Four separate arms of a quadcopter lie on a floor plate, and this plate clamps them from above. Take the middle of the board stack as datum, x across and y towards the tail. M3 screws come up from below at (±15.25, ±15.25), where they also carry the flight boards. More come up through the front arms at (±26.4, -19.6) and (±37.6, -24.0), and through the rear arms at (±25.4, 26.3) and (±35.5, 37.4).

Once the boards are in, nobody can hold a nut up there. Each arm is about 12 mm wide and levers upwards at its outermost screw with 123 N at full thrust. Posts 5.5 mm across stand at (±15.5, 35.5), so stay clear of them. Height above the plate belongs to the boards. Make 400 a year, for outdoor use.

The plate has to resist bending and hold twelve threads without standing tall. I mill it from 2.5 mm 6061-T6 sheet and anodise it. Aluminium is stiff enough at that thickness, and soft enough for the teeth of a knurled steel nut to bite.

Each screw gets a 4.25 mm hole for an M3 broaching nut. Its 1.5 mm shank stays within the sheet and its head rises only 1.5 mm, so every screw can be driven from below with one key.

The outline is four lobes, 13 mm wide near their ends, that follow the arms and run 7 mm past the outermost screw. That carries the plate over the point where the 123 N acts. Between the lobes the edge is drawn in to save mass, which also leaves nearly 3 mm to the posts. A 12 mm hole opens the middle.

The model, in CadQuery:

```python
"""X plate."""

from math import cos, radians, sin
import cadquery as cq

PLATE_T = 2.5
PRESS_NUT_HOLE = 4.25  # for an M3 broaching nut: 4.22 to 4.30
STACK = 30.5
FRONT = dict(root=(STACK / 2, -STACK / 2), angle=-21.5, length=148, screw_pitch=12, lobe=31, flutes=4)
REAR = dict(root=(STACK / 2, STACK / 2), angle=47.5, length=185, screw_pitch=15, lobe=37, flutes=3)
ARM_SCREWS = 3
LOBE_W, LOBE_R = 13, 6
X_PLATE_NOSE = (0, -21.5, 30)
X_PLATE_WAIST = [(22, -12, 10), (21.5, 8, 18)]
X_PLATE_TAIL = (0, 13, 10)
CENTRE_HOLE_D = 12


def rounded(corners, thickness):
    """The plate inside a ring of corners (x, y, radius)."""
    plate = cq.Workplane("XY").polyline([c[:2] for c in corners]).close().extrude(thickness)
    for x, y, r in corners:
        plate = plate.edges(cq.selectors.NearestToPointSelector((x, y, thickness / 2))).fillet(r)
    return plate


def both_sides(half):
    return [*half, *[(-x, y, r) for x, y, r in reversed(half) if x]]


def pair(*points):
    return [(side * x, y) for x, y in points for side in (1, -1)]


def on_arm(arm, u, v=0):
    """Plan position of a point u along an arm on the +x side, and v across it."""
    a, (x, y) = radians(arm["angle"]), arm["root"]
    return x + u * cos(a) - v * sin(a), y + u * sin(a) + v * cos(a)


def lobe(arm):
    return [(*on_arm(arm, arm["lobe"], side * LOBE_W / 2), LOBE_R) for side in (-1, 1)]


STACK_SCREWS = pair(FRONT["root"], REAR["root"])
LOBE_SCREWS = pair(*[on_arm(arm, k * arm["screw_pitch"]) for arm in (FRONT, REAR) for k in range(1, ARM_SCREWS)])

result = (
    rounded(
        both_sides([X_PLATE_NOSE, *lobe(FRONT), *X_PLATE_WAIST, *lobe(REAR), X_PLATE_TAIL]),
        PLATE_T,
    )
    .faces(">Z")
    .workplane(origin=(0, 0, 0))
    .hole(CENTRE_HOLE_D)
    .pushPoints(STACK_SCREWS + LOBE_SCREWS)
    .hole(PRESS_NUT_HOLE)
)
```
